The batteries and fuses of an outdoor robot lie in the front of its hull. This part roofs them over and comes off for service. Measure x forward from the middle axle, z up from the floor.

- The hull's side walls have their outer faces at y = ±140. Their rims run level at z = 355.5 to x = 150, bend down on a 300 mm radius through 15 degrees, and go on at that slope to the nose plate, whose front face is at x = 487.
- Foam 1.5 mm thick when squeezed lies on the rims and the nose plate.
- Behind is the deck: front edge at x = 37, top at z = 362, with 1.5 mm of foam in the seam.
- Two side plates hang from the part just inside the walls and hold it down.
- Two guard rails of 18 mm tube stand against the front of the nose plate at y = ±112. Above the part they bend outward and back, and overhang its front edge by up to 5 mm.
- M5 fixing points are wanted on top at x = 344, y = ±124.
- Rain and mud; one person lifts it off.
- 25 a year.

The cover has to press evenly on foam along a rim that is level, curved and then sloping. One sheet that follows this line does it without a joint in the roof. I cut it by laser from 3 mm aluminium 5052 and roll the bend; the alloy rolls and welds well, which the side plates need.

The underside runs 1.5 mm above the rims, so its bend has a radius of 301.5 mm. The sheet is 280 mm wide, flush with the walls' outer faces. It starts at x = 38.5, which leaves the seam its 1.5 mm of foam, and ends at x = 486.5, cut square to the slope, so that it reaches over the nose plate without standing out past it.

Its top is at z = 360, 2 mm below the deck's. The two fixing points are 6.4 mm holes for M5 clinch nuts. These are open right through, so an M5x8 screw with an O-ring under its head shuts each one against rain while nothing is mounted there. The blank is about 458 mm long and weighs 1.0 kg, light enough to lift off with one hand. It doesn't come straight up, because the guard rails overhang its front edge: tip the rear edge up, draw the cover back 20 mm from under the rails, then lift it.

The part in FreeCAD (millimetres):

```python
"""Nose cover."""

import FreeCAD as App
import Part
from FreeCAD import Vector
from math import cos, radians, sin, tan

CLINCH = {4: (5.4, 7.9, 2), 5: (6.4, 8.7, 2)}  # self-clinching nuts: hole, body, height
HALF = 140
RIM = 355.5
NOSE = 484
NOSE_T = 3
GASKET = 1.5
COVER_T = 3
SEAM, BROW, BROW_R, SLOPE = 37, 150, 300, 15
TOP_SCREW = (344, 124)
SIDES = (1, -1)


def polar(r, angle, centre=(0, 0)):
    return centre[0] + r * cos(radians(angle)), centre[1] + r * sin(radians(angle))


def brow_line(lift, start, end):
    """The top line of the hull, raised by lift: start, three points of the brow's arc, and end."""
    centre, r = (BROW, RIM - BROW_R), BROW_R + lift
    arc = [polar(r, 90 - a, centre) for a in (0, SLOPE / 2, SLOPE)]
    return [(start, RIM + lift), *arc, (end, arc[2][1] - (end - arc[2][0]) * tan(radians(SLOPE)))]


COVER_TOP_SCREWS = [
    App.Placement(
        Vector(TOP_SCREW[0], side * TOP_SCREW[1], brow_line(GASKET + COVER_T, SEAM, TOP_SCREW[0])[-1][1]),
        App.Rotation(Vector(0, 1, 0), SLOPE),
    )
    for side in SIDES
]


def drill(shape, d, depth, places):
    # the drill runs 1 mm past both faces
    tool = Part.makeCylinder(d / 2, depth + 2, Vector(0, 0, -depth - 1))
    return shape.cut([tool.transformed(place.toMatrix()) for place in places])


# side view: the end is square to the slope
end = NOSE + NOSE_T - 0.5
outer = brow_line(GASKET + COVER_T, SEAM + GASKET, end)
inner = brow_line(GASKET, SEAM + GASKET, end - COVER_T * sin(radians(SLOPE)))
a, b, c, d, e = [Vector(x, -HALF, z) for x, z in outer]
f, g, h, i, j = [Vector(x, -HALF, z) for x, z in inner]
profile = Part.Wire([
    Part.LineSegment(a, b).toShape(),
    Part.Arc(b, c, d).toShape(),
    Part.LineSegment(d, e).toShape(),
    Part.LineSegment(e, j).toShape(),
    Part.LineSegment(j, i).toShape(),
    Part.Arc(i, h, g).toShape(),
    Part.LineSegment(g, f).toShape(),
    Part.LineSegment(f, a).toShape(),
])
cover = Part.Face(profile).extrude(Vector(0, 2 * HALF, 0))
cover = drill(cover, CLINCH[5][0], COVER_T, COVER_TOP_SCREWS)

result = cover
Part.show(result)
```
